Two hand-turned lead screws move a feeder's stand, one for height and one for reach. Each needs a nut fixed in an iron bracket.

- Screw: steel, Tr20 x 4, right hand, 20 mm over the crests and 15.5 mm at the root.
- Seat in the bracket: 28 mm H7, 41 mm deep in one place and 42 mm in the other, with a 21 mm hole running on behind it.
- Load: 650 N along the screw, in both directions.
- Travel: 250 and 350 mm, a few times a day.
- Greased now and then; fine wood dust gets in.
- The nut must neither turn nor creep in its seat.
- 600 a year.

Phosphor bronze runs on a steel screw with little grease and wears before the screw does. The nut is turned from bar, and its thread is cut in the same chucking as the outside, so the two are coaxial.

At 40 mm it fits both seats, and between its end chamfers it holds 35 mm of full thread, or 8.75 turns. Their flanks offer about π x 18 x 2 x 8.75 = 990 mm², so 650 N is only 0.7 MPa. At the bottom of the lift the screw ends 13 mm short of the nut's far end, and about six turns carry the load, at 0.9 MPa. That is still little, and wear will be slow.

The outside is 28.06 mm, a press fit that needs no flange, pin or screw. Pressing closes the thread slightly, so there is 0.25 mm of radial room at crest and root: 16 mm inside, 20.5 mm at the thread's bottom. Chamfers of 0.5 mm at both ends lead the nut into its seat. In the bore, chamfers of that size would open to only 17 mm, and would neither lead in the 20 mm screw nor take off the thin starts of the thread. So both ends of the bore have a 45° chamfer out to 21 mm, 2.5 mm deep, which reaches past the thread's bottom.

CAD program (build123d, mm):

```python
"""Screw nut."""

import math
from build123d import *

CUT = Mode.SUBTRACT
BRONZE_PRESS = 0.06
LEAD_IN = 0.5


def tan(angle):
    return math.tan(math.radians(angle))


def stepped(start, *steps, edge=LEAD_IN, hollow=False):
    """A turned outline as (diameter, z), from steps (diameter, z at its end); every outer corner is chamfered."""
    air, way, line = (1e6, -1, []) if hollow else (0, 1, [])
    sizes = [air, *(d for d, _ in steps), air]
    for before, (d, end), after in zip(sizes, steps, sizes[2:]):
        for other, z, along in ((before, start, 1), (after, end, -1)):
            c = min(edge, way * (d - other) / 2, (end - start) / 3)
            line += [(d - 2 * way * c, z), (d, z + along * c)][::along] if c > 0 else [(d, z)]
        start = end
    return [p for k, p in enumerate(line) if k == 0 or math.dist(p, line[k - 1]) > 1e-6]


def hollow(start, *steps, edge=LEAD_IN):
    return stepped(start, *steps, edge=edge, hollow=True)


NUT_D, NUT_LENGTH = 28, 40  # bronze nuts, pressed into the bracket
LEAD = 4
NUT_BORE, NUT_MAJOR, NUT_CREST = 16, 20.5, 1.4
SCREW_LEAD_IN = (NUT_MAJOR + 0.5 - NUT_BORE) / 2  # past the thread's bottom: leads in the screw, and takes off the thread's thin starts
NUT_OUTSIDE, NUT_INSIDE = stepped(0, (NUT_D + BRONZE_PRESS, NUT_LENGTH)), hollow(0, (NUT_BORE, NUT_LENGTH), edge=SCREW_LEAD_IN)


def turned(outside, inside=None, plane=Plane.XZ):
    """The half section of a round piece, for revolve."""
    inside = inside or [(0, outside[0][1]), (0, outside[-1][1])]
    if inside[0][1] > outside[0][1]:
        inside = [(0, outside[0][1]), *inside]
    with BuildSketch(plane) as half:
        Polygon(*[(d / 2, z) for d, z in dict.fromkeys([*outside, *inside[::-1]])], align=None)
    return half.sketch


def helical_groove(crest_d, root_d, lead, crest, flank, z0, z1):
    """One copy a turn of a right-hand groove whose middle passes +x at z = 0; crest is the land between two turns."""
    out = math.copysign(0.3, crest_d - root_d)
    mouth = (lead - crest) / 2 + abs(out) * tan(flank)
    floor = (lead - crest) / 2 - abs(crest_d - root_d) / 2 * tan(flank)
    corners = [(root_d / 2, 0, -floor), (crest_d / 2 + out, 0, -mouth), (crest_d / 2 + out, 0, mouth), (root_d / 2, 0, floor)]
    path = Wire([Edge.make_helix(lead, lead, crest_d / 2)])
    turn = Solid.sweep(Face(Wire.make_polygon(corners)), path, is_frenet=True)
    return [turn.moved(Pos(0, 0, k * lead)) for k in range(math.floor(z0 / lead) - 1, math.ceil(z1 / lead) + 1)]


with BuildPart() as nut:
    revolve(turned(NUT_OUTSIDE, NUT_INSIDE), Axis.Z)
    add(helical_groove(NUT_BORE, NUT_MAJOR, LEAD, NUT_CREST, 15, 0, NUT_LENGTH), mode=CUT)

result = nut.part
```
